The front of a benchtop analyser frames a hand-opened door. 300 a year.

x = 0 is the cabinet's middle, y = 0 its front wall (forward is negative), z = 0 the bench. The cabinet is 457 wide, its underside at z 15 and its top at z 340. A niche behind your part reaches x ±167.5 and y −106.5, from z 52 to 320.

The door will follow your surface. It is 332 wide from z 63 up and folds over the top, narrowing from 332 at y −107 to 250 at y −28.

Hinges need a flat seat at x −186, with M4 screws at x −178.5, z 66.25, 84.75, 251.25 and 269.75. At x 192, also flat: a latch whose pawl passes 26 × 11 (z 187), a mains rocker switch 22.4 × 28.5 (z 252) and two plugs 15.1 × 19.4 (z 130 and 88.5). Switch and plugs snap behind a 2.5 mm wall. Separate blocks carry the sides. Dilute acid may splash.

An injection mould for a shell 457 mm wide and 126 deep is hard to pay off at 300 a year. Vacuum forming needs a one-sided tool, so the part is formed from flame-retardant ABS sheet, routed, drilled and painted. Plain ABS burns on once lit, and this wall encloses a mains switch: the grade is one rated V-1 or better at the thinnest wall of the formed shell, which may be under 2.5 mm in the corners and is measured on the first shell.

To leave that tool, the sides lean 5.5 degrees, the top 7.5 and the underside 2.5. The nominal wall is 3 mm and the outer edges are rounded by 4.5. Forming thins the sheet: the shell has 0.31 m² of wall over a mouth of 0.15 m², so an average of 3 mm takes sheet of over 6 mm.

The front is a shallow arc that runs out into two flat strips beyond x ±140. Hinges, latch and switches sit on these.

Formed sheet varies in thickness, but the snaps need 2.5 mm. A strip 30 mm wide and 204 high is therefore milled from behind, under rocker, latch and plugs. Milling only thins, so the shell must leave its tool at least 2.5 mm thick there.

The door's opening is routed 1.5 mm larger than the door and runs on over the top, where the gap along the slanted edges widens to 2 mm at the rear corners. The hinges have four 4.5 mm holes. The rear edge stops 0.3 mm short of the cabinet.

The part in build123d (millimetres):

```python
"""Bezel, formed from flame-retardant ABS sheet, V-1 or better at its thinnest wall."""

import functools
import math
from build123d import *

WIDTH = 457
DECK = 340
WALL, BEZEL_EDGE, BEZEL_SEAM = 3, 4.5, 0.3
BOW_Y, BOW_HALF, BOW_ANGLE = -125.5, 140, 6  # the front is an arc that runs out into two flat strips
BOW_R = BOW_HALF / math.sin(math.radians(BOW_ANGLE))
SIDE_DRAFT, TOP_SLOPE = 5.5, 7.5
BEZEL_BOTTOM, BOTTOM_DRAFT = 12.5, 2.5  # at the seam; the underside has draft to leave its tool
DOOR_HALF, DOOR_BOTTOM, DOOR_CORNER, DOOR_GAP = 166, 63, 7, 1.5
FLAP_HALF, FLAP_Y, FLAP_KNEE = 125, -28, -107
HINGE_X = -186
HINGE_Z = (106.5, 291.5)
HINGE_HALF = 15.25
HINGE_SCREW_X = 7.5
HINGE_SCREW_Z = 9.25
LATCH_X = 192
LATCH_Z = 187
KEYHOLE = (26, 11)
ROCKER_AT, ROCKER_CUT = (192, 252), (22.4, 28.5)
BLANKS_AT, BLANK_CUT = [(192, 130), (192, 88.5)], (15.1, 19.4)
STRIP_T, STRIP_W, STRIP_Z, STRIP_R = 2.5, 30, (70, 274), 10.5  # behind rocker, latch and blanks the formed wall is milled to this thickness
CLEAR = {2.5: 2.9, 3: 3.4, 4: 4.5, 5: 5.5}
UP = (0, 0, 1)
DOWN = (0, 0, -1)
RIGHT = (1, 0, 0)
BACK = (0, 1, 0)
LOW = (Align.CENTER, Align.CENTER, Align.MIN)
CUT, KEEP = Mode.SUBTRACT, Mode.INTERSECT


def tan(angle):
    return math.tan(math.radians(angle))


def polar(r, angle):
    return r * math.cos(math.radians(angle)), r * math.sin(math.radians(angle))


def facing(origin, normal, x=None):
    return Location(Plane(origin, x_dir=x, z_dir=normal))


def outline(*corners):
    """A face through corners (x, y) or (x, y, radius)."""
    spots, ends = [Vector(c[0], c[1]) for c in corners], []
    for k, corner in enumerate(corners):
        p, r = spots[k], corner[2] if len(corner) > 2 else 0
        a, b = (spots[k - 1] - p).normalized(), (spots[(k + 1) % len(spots)] - p).normalized()
        half = math.radians(a.get_angle(b)) / 2
        ends.append((p + a * r / math.tan(half), p + (a + b).normalized() * (r / math.sin(half) - r), p + b * r / math.tan(half)) if r else (p,))
    edges = [Edge.make_three_point_arc(*e) for e in ends if len(e) == 3]
    edges += [Edge.make_line(p[-1], q[0]) for p, q in zip(ends, ends[1:] + ends[:1]) if (p[-1] - q[0]).length > 1e-6]
    return Face(Wire.combine(edges)[0])


def rect(x0, y0, x1, y1, r=0):
    return outline((x0, y0, r), (x1, y0, r), (x1, y1, r), (x0, y1, r))


def window(x, y, length, height, r=0):
    return rect(x - length / 2, y - height / 2, x + length / 2, y + height / 2, r)


def along(axis, face, start, end, mode=Mode.ADD):
    """Extrudes a sketch from start to end along "x" (drawn in y, z), "y" (in x, z) or "z" (in x, y)."""
    plane, way = {"x": (Plane.YZ.offset(start), RIGHT), "y": (Plane.XZ.offset(-start), BACK), "z": (Plane.XY.offset(start), UP)}[axis]
    extrude(plane * face, amount=end - start, dir=way, mode=mode)


def rods(spots, way, d, length, mode=Mode.ADD):
    with Locations(*[facing(p, way) for p in spots]):
        Cylinder(d / 2, length, align=LOW, mode=mode)


def holes(spots, way, d, depth):
    rods(spots, way, d, depth, CUT)


def on_front(x, z):
    """A place on one of the bezel's flat strips: x along it, y up, z outward."""
    a = math.copysign(BOW_ANGLE, x)
    y = BOW_Y + BOW_R - polar(BOW_R, a)[0] + (abs(x) - BOW_HALF) * tan(BOW_ANGLE)
    return facing((x, y, z), (*polar(1, a - 90), 0), (*polar(1, a), 0))


def spot(place, *point):
    return (place * Pos(*point)).position


def aim(place, way):
    return spot(place, *way) - place.position


HINGES = [on_front(HINGE_X, z) for z in HINGE_Z]
LATCH = on_front(LATCH_X, LATCH_Z)
HINGE_SCREWS = [h * Pos(HINGE_SCREW_X, -2 * HINGE_HALF - 0.5 + s * HINGE_SCREW_Z) for h in HINGES for s in (-1, 1)]


@functools.cache
def bezel_skin(inset, back=10):
    """The body that bezel and door are cut from, inset below their outer face."""
    r, side = BOW_R - inset, WIDTH / 2 - inset
    tx, ty = polar(r, 90 - BOW_ANGLE)[0], BOW_Y + BOW_R - polar(r, BOW_ANGLE)[0]
    cx = (side + tan(SIDE_DRAFT) * (ty - tx * tan(BOW_ANGLE))) / (1 - tan(SIDE_DRAFT) * tan(BOW_ANGLE))
    cy, rear = ty + (cx - tx) * tan(BOW_ANGLE), side + back * tan(SIDE_DRAFT)
    with BuildPart() as skin:
        with BuildSketch():
            with BuildLine():
                ThreePointArc((-tx, ty), (0, BOW_Y + inset), (tx, ty))
                Polyline((tx, ty), (cx, cy), (rear, back), (-rear, back), (-cx, cy), (-tx, ty))
            make_face()
        extrude(amount=DECK + 10)
        ends = (back, BOW_Y - 5)
        side_view = [(y, BEZEL_BOTTOM + inset - y * tan(BOTTOM_DRAFT)) for y in ends] + [(y, DECK - inset + y * tan(TOP_SLOPE)) for y in ends[::-1]]
        along("x", outline(*side_view), -WIDTH, WIDTH, KEEP)
        fillet([e for e in skin.edges() if e.center().Y < back - 1 and abs(abs(e.center().X) - tx) > 0.1], BEZEL_EDGE - inset)
    return skin.part


def door_plan(gap):
    half, flap = DOOR_HALF + gap, FLAP_HALF + gap
    return outline((-half, BOW_Y - 20), (half, BOW_Y - 20), (half, FLAP_KNEE + gap / 4, 12 + gap), (flap, FLAP_Y + gap, 5 + gap), (-flap, FLAP_Y + gap, 5 + gap), (-half, FLAP_KNEE + gap / 4, 12 + gap))


def door_front(gap):
    half, r = DOOR_HALF + gap, DOOR_CORNER + gap
    return outline((-half, DOOR_BOTTOM - gap, r), (half, DOOR_BOTTOM - gap, r), (half, DECK + 20), (-half, DECK + 20))


def door_room(gap):
    with BuildPart() as room:
        along("z", door_plan(gap), 0, DECK + 10)
        along("y", door_front(gap), BOW_Y - 10, 0, KEEP)
    return room.part


def strip_windows():
    return [window(*ROCKER_AT, *ROCKER_CUT, 1.6), window(LATCH_X, LATCH_Z, *KEYHOLE, 2), *[window(*at, *BLANK_CUT, 1.6) for at in BLANKS_AT]]


def strip_seat():
    return LATCH * Pos(0, -LATCH_Z, -STRIP_T) * rect(-STRIP_W / 2, STRIP_Z[0], STRIP_W / 2, STRIP_Z[1], STRIP_R)


with BuildPart() as bezel:
    add(bezel_skin(0))
    add(bezel_skin(WALL), mode=CUT)
    along("z", rect(-WIDTH, -BEZEL_SEAM, WIDTH, 20), 0, DECK + 20, CUT)
    add(door_room(DOOR_GAP), mode=CUT)
    extrude(strip_seat(), WALL, dir=aim(LATCH, DOWN), mode=CUT)
    for cut_out in strip_windows():
        along("y", cut_out, BOW_Y, FLAP_KNEE + 5, CUT)
    holes([spot(p, 0, 0, 1) for p in HINGE_SCREWS], aim(HINGES[0], DOWN), CLEAR[4], WALL + 2)

result = bezel.part
```
